Each beater of a hand mixer clicks into a rotating plastic sleeve, and this part keeps it there. The sleeve is 10.85 mm across and has a slot 1.3 mm high, cut square to its axis, with a floor 1.95 mm from the axis; through it the part must reach a groove in the beater's 5 mm shaft, 4.2 mm across and 1 mm wide at its root, with flanks that slope out at 45 degrees. The beater has to resist a 10 N pull, yet go in by hand and come out under a thumb push, many thousands of times in a damp kitchen, and the part must stay on the sleeve as it spins at up to 1,300 rpm.

A single bent wire can be both the catch and its own fastening. I use 1 mm stainless spring wire, shaped on a CNC wire former, so it needs no tooling beyond bending pins and doesn't rust.

The straight leg lies in the slot with its inner face 2.1 mm from the axis, which is the groove's root. A passing shaft lifts it by only 0.4 mm. The leg runs 9 mm past the axis before it turns back, and that length keeps the bending stress down. It is drawn as fitted; free, it is overbent by 5 degrees so that it presses into the groove.

The other end is a short hoop that hugs 55 degrees of the sleeve's far side, reaching 25 degrees past the middle. Its flared tip lets the spring snap on from the side, along the slot, so it never has to stretch over the sleeve's end. Bends have a 2 mm radius, twice the wire. I estimate a hold of 12 to 18 N, to be tested.

The part in CadQuery (millimetres):

```python
"""Retaining spring."""

from math import acos, atan2, cos, degrees, hypot, radians, sin
import cadquery as cq

UPPER_BEARING = (11, 13)
RUNNING = 0.15
SLEEVE_D = UPPER_BEARING[0] - RUNNING
GROOVE_D = 4.2
CLIP_WIRE = 1
CLIP_REACH = 9
CLIP_WRAP, CLIP_FLARE = 25, 50  # how far the spring's hoop reaches past the sleeve's far side, and the angle of its lead-in


def polar(r, angle, center=(0, 0)):
    return center[0] + r * cos(radians(angle)), center[1] + r * sin(radians(angle))


def clip_path():
    # A straight leg that lies in the shaft's groove, and a short hoop with a flared end, which snaps over the sleeve from the side
    leg, hoop, bend = (GROOVE_D + CLIP_WIRE) / 2, (SLEEVE_D + CLIP_WIRE) / 2, 2
    turn = 90 + degrees(acos((hoop - bend) / hypot(CLIP_REACH, leg - bend)) - atan2(leg - bend, CLIP_REACH))
    hoop_end = -90 - CLIP_WRAP
    flare_center = polar(hoop + bend, hoop_end)
    return (
        cq.Workplane("XY")
        .moveTo(-4.4, leg)
        .lineTo(CLIP_REACH, leg)
        .tangentArcPoint(polar(bend, 90 - turn, (CLIP_REACH, leg - bend)), relative=False)
        .lineTo(*polar(hoop, 90 - turn))
        .tangentArcPoint(polar(hoop, hoop_end), relative=False)
        .tangentArcPoint(polar(bend, hoop_end + 180 + CLIP_WRAP + CLIP_FLARE, flare_center), relative=False)
        .wire()
    )


path = clip_path()
d = CLIP_WIRE

result = (
    cq.Workplane("YZ", origin=(-4.4, (GROOVE_D + CLIP_WIRE) / 2, 0))
    .circle(d / 2)
    .sweep(path)
)
```
